Inside an oil tank, a flat frame of steel bars, each 40 mm wide and 15 mm thick, lies level and stops the walls from bulging. The bars meet at right angles and are welded there. We need a piece that strengthens each inner corner.

Take that inner corner as the datum. At a fault pressure of 0.35 bar the walls push outward with about 14 N per mm of bar. This puts roughly 0.7 kN·m into each corner and pulls its inner edge open. The long bars run 840 mm between these inner corners, the short ones 350 mm.

A heavy assembly is lowered through the frame. Its own corner passes 45 mm from the long bar and 10 mm from the short one; leave it at least 10 mm all round. The piece sits in hot oil. Four go in a tank, 2400 a year.

At the corner, a bar 40 deep and 15 thick has a section modulus of 4000 mm³, so 0.7 kN·m means 175 MPa, right at the weld. A triangle in the corner moves the critical section away from it. With 30 mm legs, the long bar's moment at the gusset's toe has dropped by about 6 kN x 30 mm to 0.5 kN·m, or some 130 MPa. The short bar's falls less, to about 155 MPa.

I make it 15 thick, flush with both bars, and laser-cut it from S235, which welds readily to them. The sloping edge runs between two blunt 3 mm toes, because a feather edge would burn away in the weld.

The assembly's corner passes more than 16 mm from the gusset, where 10 were asked for.

The model, in CadQuery:

```python
"""Rib gusset."""

import cadquery as cq

RIB_T = 15
GUSSET_LEG = 30
GUSSET_TOE = 3

result = (
    cq.Workplane("XY")
    .polyline([
        (0, 0),
        (-GUSSET_LEG, 0),
        (-GUSSET_LEG, -GUSSET_TOE),
        (-GUSSET_TOE, -GUSSET_LEG),
        (0, -GUSSET_LEG),
    ])
    .close()
    .extrude(RIB_T)
)
```
